Our vacuum pump needs a KF16 port for its backing line: 30 mm rim with 15° back, 17.2 mm recess. The port is a separate part screwed into the cast aluminium housing, because users open and close the clamp often and would mark a soft rim.

Measure from the spot face, which is 22 mm wide and lies 69.5 mm from the pump's axis. The housing has an M16 x 1 thread there, and round its mouth a gland 20 mm wide and 1.15 mm deep with a 16 x 1.5 O-ring. The wall ends 16 mm in, where another casting begins. Outside, the housing stands up to 2.5 mm proud of the spot face, and the clamp must fit behind the rim. Nothing may reach further than 95 mm from the axis.

Inside is 0.5 mbar, so air presses the part inward with 0.1 × π × 10² = 31 N. It must be tightened without marking the sealing faces. 3,000 a year.

A rim that is clamped again and again should be hard, clean metal, so the stub is turned from stainless 304 and left bare.

Its 21.6 mm shoulder bridges the 20 mm gland and stops metal on metal, which squeezes the O-ring by 0.35 / 1.5 = 23 %. The threaded end is 15.5 mm long and stops 0.5 mm short of the inner casting. That gives about twelve turns, or 0.75 diameters, which is little, so it is set in thread lock.

The bore is 12 mm. At the thread relief the wall is then 1.3 mm; a 14 mm bore would leave 0.3 mm. A hexagon of 12 mm across flats, sunk 8 mm into the bore from the recess, takes the key. It does not narrow the passage, and no tool touches the rim.

The stub stands 15.5 mm proud on a 19 mm neck. The rim's back edge lies 12.5 mm from the spot face, at least 10 mm clear of the housing for the clamp, and the port reaches 86 mm from the axis.

The part in build123d (millimetres):

```python
"""Foreline stub."""

from math import radians, tan
from build123d import *

FORELINE_M = 16
FORELINE_SEAT = 22
KF_R, KF_RECESS_R, KF_RECESS_H, KF_RIM, KF_TAPER = 15, 8.6, 2.5, 3, 15  # KF16
STUB_L, STUB_R, STUB_BORE, STUB_THREAD, STUB_SOCKET = 15.5, 9.5, 12, 15.5, 8


def slope(run, angle):
    return run * tan(radians(angle))


def groove(r, floor, start, end):
    return [(r, start), (floor, start), (floor, end), (r, end)]


def threaded_end(m, length):
    """From the tip to the shoulder at z = 0: chamfer, thread, relief, land for the O-ring."""
    return [(m / 2 - 0.7, -length), (m / 2, 0.7 - length), *groove(m / 2, m / 2 - 0.7, -3.2, -1.2), (m / 2, 0)]


def turned(outline):
    with BuildPart() as part:
        with BuildSketch(Plane.XZ):
            Polygon(*outline, align=None)
        revolve(axis=Axis.Z)
    return part.part


STUB = [(FORELINE_SEAT / 2 - 0.2, 0), (FORELINE_SEAT / 2 - 0.2, 3), (STUB_R, 3), (STUB_R, STUB_L - KF_RIM - slope(KF_R - STUB_R, KF_TAPER)), (KF_R, STUB_L - KF_RIM),
        (KF_R, STUB_L - 0.3), (KF_R - 0.3, STUB_L)]


def hex_socket(flats, top, depth):
    with BuildPart() as part:
        with BuildSketch(Plane.XY.offset(top)):
            RegularPolygon(flats / 2, 6, major_radius=False)
        extrude(amount=-depth)
    return part.part


floor = STUB_L - KF_RECESS_H
with BuildPart() as part:
    add(turned([(STUB_BORE / 2, -STUB_THREAD), *threaded_end(FORELINE_M, STUB_THREAD), *STUB, (KF_RECESS_R, STUB_L), (KF_RECESS_R, floor), (STUB_BORE / 2, floor)]))
    add(hex_socket(STUB_BORE, floor, STUB_SOCKET), mode=Mode.SUBTRACT)  # for the key that tightens it

result = part.part
```
